- One of 42 upright plates that shed a processor's heat into a server's air stream; each long one sheds about 2.5 W.
- Datum: middle of the plate's rear face, at its foot. Air runs along x; the plates repeat every 2.15 mm in y.
- Foot: soldered at about 170 °C to a flat base 94 mm long in x, and to the four legs of two flattened heat pipes, which cross most of the long plates at x = ±6.5 and ±29.5 mm.
- Neighbours: plates from the same tool, some only 67 mm long. They must lock together with no added piece, and survive plating and handling as one block.
- Air must not escape through the top.
- Air film: about 50 W/m²K.
- Height limit: 20 mm.
- 2.9 million a year.

At 2.9 million a year the plate has to come finished from a progressive die, locks included. I use aluminium 1050, 0.3 mm thick and 18 mm high. With the given air film it works at about 87% efficiency. Nickel plating lets it take solder.

Flanges at top and bottom reach 2.15 mm forward to the next plate. They set the pitch, close the channel, and give the thin plate a wide foot. The inside bend radius is one thickness.

Locks sit at x = ±27 mm, so they also fit the 67 mm plates. Each flange has two eyes that drop over hooks 1 mm wide in the next plate's fold, with 0.05 mm of play. The lock rows are sunk 0.2 mm, which lays each eye on the sill of the next plate's notch.

Half dimples at x = ±23.25 mm deepen the flange edge to 0.6 mm. There it meets the next plate's face, just where the round of its fold ends.

The model, in FreeCAD:

```python
"""Long fin. The origin is the middle of its rear face, at half height: 9 mm above the datum at the foot."""

import FreeCAD as App
import Part
from FreeCAD import Vector

FIN_H, FIN_PITCH = 18, 2.15
FIN_T, FOLD_R = 0.3, 0.3
LONG_FIN = 94
FIN_R, FLANGE_R, FLANGE_SETBACK = 1, 1, 1
FOLD = FIN_T + FOLD_R
LOCK_PITCH, LOCK_R, LOCK_GAP = 54, 0.2, 0.1
EYE_W, EYE_L = 3.3, 1.15
TONGUE_W, TONGUE_L = 1.15, 2  # runs on from the eye, and fills the next fin's slot
HOOK_W, HOOK_L = 1, 0.65  # stands in a notch of the fold; it is folded with the flange
HOOK_PLAY = 0.05
NOTCH_W, NOTCH_L = EYE_W + 2 * LOCK_GAP, EYE_L + LOCK_GAP
SLOT_W, SLOT_L = TONGUE_W + 2 * LOCK_GAP, FIN_PITCH + HOOK_L + HOOK_PLAY
TRACK_DEPTH = 0.2  # the crimp sinks each row of locks until the eyes lie on the notches' sills
SILL_H = FIN_H - 2 * (FIN_T + TRACK_DEPTH)
DIMPLE_PITCH, DIMPLE_D, DIMPLE_DEPTH = 46.5, 0.9, 0.3  # half dimples, struck into a flange's edge, butt on the next plate and keep the pitch
length = LONG_FIN
flange = LONG_FIN
LOCKS = [(-LOCK_PITCH / 2, 0), (LOCK_PITCH / 2, 0)]


def strip(width, depth, points):
    """Blocks as high as the fold, running forward (to -y) from the fin's rear face."""
    return Part.makeCompound([
        Part.makeBox(width, depth, FOLD, Vector(x - width / 2, y - depth, -FIN_H / 2))
        for x, y in points
    ])


def crimp(z):
    """Tracks and dimples, standing on height z."""
    x = LOCK_PITCH / 2
    outline = Part.makePolygon([
        Vector(x - NOTCH_W / 2, 0, z),
        Vector(x + NOTCH_W / 2, 0, z),
        Vector(x + SLOT_W / 2, 0, z + TRACK_DEPTH),
        Vector(x - SLOT_W / 2, 0, z + TRACK_DEPTH),
        Vector(x - NOTCH_W / 2, 0, z),
    ])
    track = Part.Face(outline).extrude(Vector(0, -(FIN_PITCH + TONGUE_L), 0))
    dimple = Part.makeCone(
        DIMPLE_D / 2, DIMPLE_D / 2 - DIMPLE_DEPTH, DIMPLE_DEPTH,
        Vector(DIMPLE_PITCH / 2, -FIN_PITCH, z),
    )
    half = track.fuse(dimple)
    return half.fuse(half.mirror(Vector(0, 0, 0), Vector(1, 0, 0)))


plan = strip(flange - 2 * FLANGE_SETBACK, FIN_PITCH, [(0, 0)])
corners = [
    e for e in plan.Edges
    if e.BoundBox.ZLength > FOLD / 2 and e.CenterOfMass.y < -FIN_PITCH / 2
]
plan = plan.makeFillet(FLANGE_R, corners)
plan = plan.fuse(strip(EYE_W, FIN_PITCH + EYE_L, LOCKS))
plan = plan.fuse(strip(TONGUE_W, FIN_PITCH + TONGUE_L, LOCKS))
plan = plan.cut(strip(NOTCH_W, NOTCH_L, LOCKS))
plan = plan.cut(strip(SLOT_W, SLOT_L, LOCKS)).removeSplitter()
corners = [
    e for e in plan.Edges
    if e.BoundBox.ZLength > FOLD / 2
    and abs(abs(e.CenterOfMass.x) - LOCK_PITCH / 2) < EYE_W
    and e.CenterOfMass.y < -FOLD
]
plan = plan.makeFillet(LOCK_R, corners)
plan = plan.fuse(strip(HOOK_W, HOOK_L, LOCKS))

inside = Part.makeBox(
    flange + 2, FIN_H - 2 * FIN_T, FIN_H - 2 * FIN_T,
    Vector(-flange / 2 - 1, FIN_T - FIN_H, FIN_T - FIN_H / 2),
)
inside = inside.makeFillet(FOLD_R, [e for e in inside.Edges if e.BoundBox.XLength > 1])

foot = Part.makeBox(flange, FIN_H, FIN_H, Vector(-flange / 2, -FIN_H, -FIN_H / 2))
foot = foot.makeFillet(FOLD, [e for e in foot.Edges if e.BoundBox.XLength > 1])
foot = foot.cut(inside)
# tracks and dimples: what sinks outside stands up inside
foot = foot.fuse(crimp(FIN_T - FIN_H / 2))
foot = foot.cut(crimp(-FIN_H / 2))
foot = foot.common(plan)

sill = Part.makeBox(
    flange - 2 * FLANGE_SETBACK, FIN_T, SILL_H,
    Vector(FLANGE_SETBACK - flange / 2, -FIN_T, -SILL_H / 2),
)
plate = Part.makeBox(
    length, FIN_T, FIN_H - 2 * FOLD,
    Vector(-length / 2, -FIN_T, FOLD - FIN_H / 2),
)
plate = plate.makeFillet(FIN_R, [e for e in plate.Edges if e.BoundBox.YLength > FIN_T / 2])

head = foot.mirror(Vector(0, 0, 0), Vector(0, 0, 1))
result = plate.fuse(sill).fuse(foot).fuse(head).removeSplitter()
Part.show(result)
```
